A countertop baker has a 1.2 mm sheet deck that carries hinged moulds. This part stiffens the deck from below; two are used in each machine.

Datum: the deck's underside, at the middle of its front edge; x across, y to the rear.

1. The side walls are 597.6 mm apart inside.
2. Hinge brackets above are held by M4 screws at x = ±85 and ±145, y = 40 and 72. The part must offer their threads, as nobody can reach in with a spanner.
3. Mould feet, 22 mm across, land on the deck at x = ±23 and ±207, y = 91. One may press with 310 N.
4. Controls begin 35 mm below the deck.
5. No other screws may pierce the deck.
6. Steam and wet cleaning.
7. 3,000 a year.

The worst load is 310 N near the middle of the span. I choose a channel in 1.2 mm stainless 304, 594 mm long, with a 68 mm web against the deck and two flanges reaching 22 mm down. Taken alone as a simple beam, it sees 310 × 594 / 4 = 46 Nm. With a section modulus of about 323 mm³ that gives about 142 MPa, against 210 for 304. A flat strip of the same width and thickness would have less than a five-hundredth of the stiffness.

The web runs from y = 28 to 96. It takes in all eight screws, and the rear flange stands under the mould feet. The holes are 5.4 mm, for M4 clinch nuts, pressed in before the web is spot-welded to the deck. The 22 mm flanges stay well above the controls.

The part is laser-cut and takes two bends on the brake, so it needs no tool of its own.

CAD program (OpenSCAD, mm):

```openscad
// Deck rail. Channel that carries brackets and rest studs across to the side walls

$fn = 96;

WIDTH = 600;
SHEET = 1.2;
BEND_R = 1.2;
RAIL_L = WIDTH - 6;  // channels under the brackets and the rest studs
RAIL_H = 22;
RAIL_Y = [28, 96];
STATIONS = [-115, 115];  // x of each mould's pivot axis
CLINCH_HOLE = 5.4;
BRACKET_Y = 26;
BRACKET_SCREWS = [for (s = [-1, 1], y = [14, 46]) [s * 30, y]];

RAIL_HOLES = [for (x = STATIONS, d = BRACKET_SCREWS) [x + d[0], BRACKET_Y + d[1]]];

front = RAIL_Y[0];
rear = RAIL_Y[1];
eps = 0.01;

// Rectangle from the origin with its two top corners rounded
module round_top(w, h, r) {
    hull() {
        square([w, h - r]);
        for (x = [r, w - r])
            translate([x, h - r]) circle(r);
    }
}

// Section across the rail, x along the deck's y and y up
module section() {
    difference() {
        translate([front, -RAIL_H])
            round_top(rear - front, RAIL_H, BEND_R + SHEET);
        translate([front + SHEET, -RAIL_H - eps])
            round_top(rear - front - 2 * SHEET, RAIL_H - SHEET + eps, BEND_R);
    }
}

module holes() {
    for (p = RAIL_HOLES)
        translate([p[0], p[1], -SHEET - eps])
            cylinder(d = CLINCH_HOLE, h = SHEET + 2 * eps);
}

module rail() {
    difference() {
        rotate([90, 0, 90])
            linear_extrude(RAIL_L, center = true) section();
        holes();
    }
}

rail();
```
